- Carries three planets of a gear stage and drives the sun of the next; it has no bearing and centres itself on its planets.
- Datum: the front face, toward the motor's output.
- Planets: on hardened 4 mm pins at radius 11.7, 120° apart. The gears are 8 mm wide and begin 6.05 mm behind the datum. They must lift off the pins rearward.
- Next sun: 19 teeth of module 0.8, turned down to 15.63 mm over its last 5.75 mm. It enters from the front, and its shoulder stops on the datum face.
- A thrust washer rubs on the front face.
- Ring-gear teeth surround the rear part, with tips on 35.1 mm.
- Torque: 4.8 N m working, 12 N m at frequent stalls, both ways; up to 825 rpm, in grease.
- Number: 300 a year.

Planets that lift off rearward call for pins held at one end only, so the disc has to grip them well. It is 6 mm thick. At stall each pin carries 12 / (3 x 0.0117) = 342 N about 4 mm from the face, and the peak pressure in its hole is around 150 MPa.

That load and the rubbing washer suit 16MnCr5, turned, drilled, case-hardened and ground. Pin holes are 3.98 mm for a press fit.

The sun drives through its own teeth: the bore is broached with 19 matching gaps, 13.6 mm at the tips and 15.6 mm at the roots. No key is needed, and 12 N m presses the flanks with only about 17 MPa. Some 1.9 mm of steel remains between spline and pin holes.

The 34 mm outside clears the ring teeth by 0.55 mm, which leaves the carrier free to float.

The part in CadQuery (millimetres):

```python
"""Second carrier."""

import math
import cadquery as cq

EDGE = 0.3  # broken edges, small lead-ins
PRESS = 0.02
PRESSURE_ANGLE, BACKLASH = 20, 0.04
PIN_D = 4
FAST_MODULE, FAST_SUN, FAST_PLANET, PLANETS, CARRIER_D = 0.6, 18, 21, 3, 34  # stages 1 and 2: 4.33 : 1 each
SLOW_MODULE, SLOW_SUN, SPLINE_D, SPLINE_BORE = 0.8, 19, 15.6, 13.6  # stages 3 and 4: 4.21 : 1 each
CHEEK = 6  # a carrier's disc in front of its planets
ORBIT = FAST_MODULE * (FAST_SUN + FAST_PLANET) / 2


def polar(r, degrees):
    return r * math.cos(math.radians(degrees)), r * math.sin(math.radians(degrees))


def half_tooth(module, teeth, r, thinner):
    """Half the angle that an involute tooth takes at radius r."""
    alpha, pitch_r = math.radians(PRESSURE_ANGLE), module * teeth / 2
    roll = math.acos(min(pitch_r * math.cos(alpha) / r, 1))
    thickness = module * math.pi / 2 - thinner
    return math.degrees(thickness / (2 * pitch_r) + math.tan(alpha) - alpha - math.tan(roll) + roll)


def inner_flank(module, teeth, bore, root, thinner):
    """(radius, half angle) along one flank of an inner gear's gap, from inside its bore to its root."""
    start = module * teeth / 2 * math.cos(math.radians(PRESSURE_ANGLE))
    radii = [bore / 2 - 0.1] + [start + (root / 2 - start) * k / 4 for k in range(5)]
    return [(r, half_tooth(module, teeth, r, thinner)) for r in radii]


def inner_gaps(teeth, flank, length):
    """The gaps of an inner gear or spline with a gap on +x."""
    lower = [polar(r, -a) for r, a in flank]
    upper = [polar(r, a) for r, a in reversed(flank)]
    gap = (
        cq.Workplane("XY")
        .moveTo(*lower[0])
        .lineTo(*lower[1])
        .spline(lower[2:], includeCurrent=True)
        .threePointArc((flank[-1][0], 0), upper[0])
        .spline(upper[1:5], includeCurrent=True)
        .lineTo(*upper[5])
        .close()
        .extrude(length)
        .val()
    )
    return cq.Workplane("XY").polarArray(0, 0, 360, teeth).eachpoint(lambda loc: gap.moved(loc))


spline_flank = inner_flank(SLOW_MODULE, SLOW_SUN, SPLINE_BORE, SPLINE_D, BACKLASH / 2)
pin_hole = PIN_D - PRESS

result = (
    cq.Workplane("XY")
    .circle(CARRIER_D / 2)
    .circle(SPLINE_BORE / 2)
    .extrude(CHEEK)
    .faces("|Z")
    .edges()
    .chamfer(EDGE)
    .cut(inner_gaps(SLOW_SUN, spline_flank, CHEEK))
    .faces(">Z")
    .workplane(origin=(0, 0, CHEEK))
    .polarArray(ORBIT, 0, 360, PLANETS)
    .cskHole(pin_hole, pin_hole + 2 * EDGE, 90)
)
```
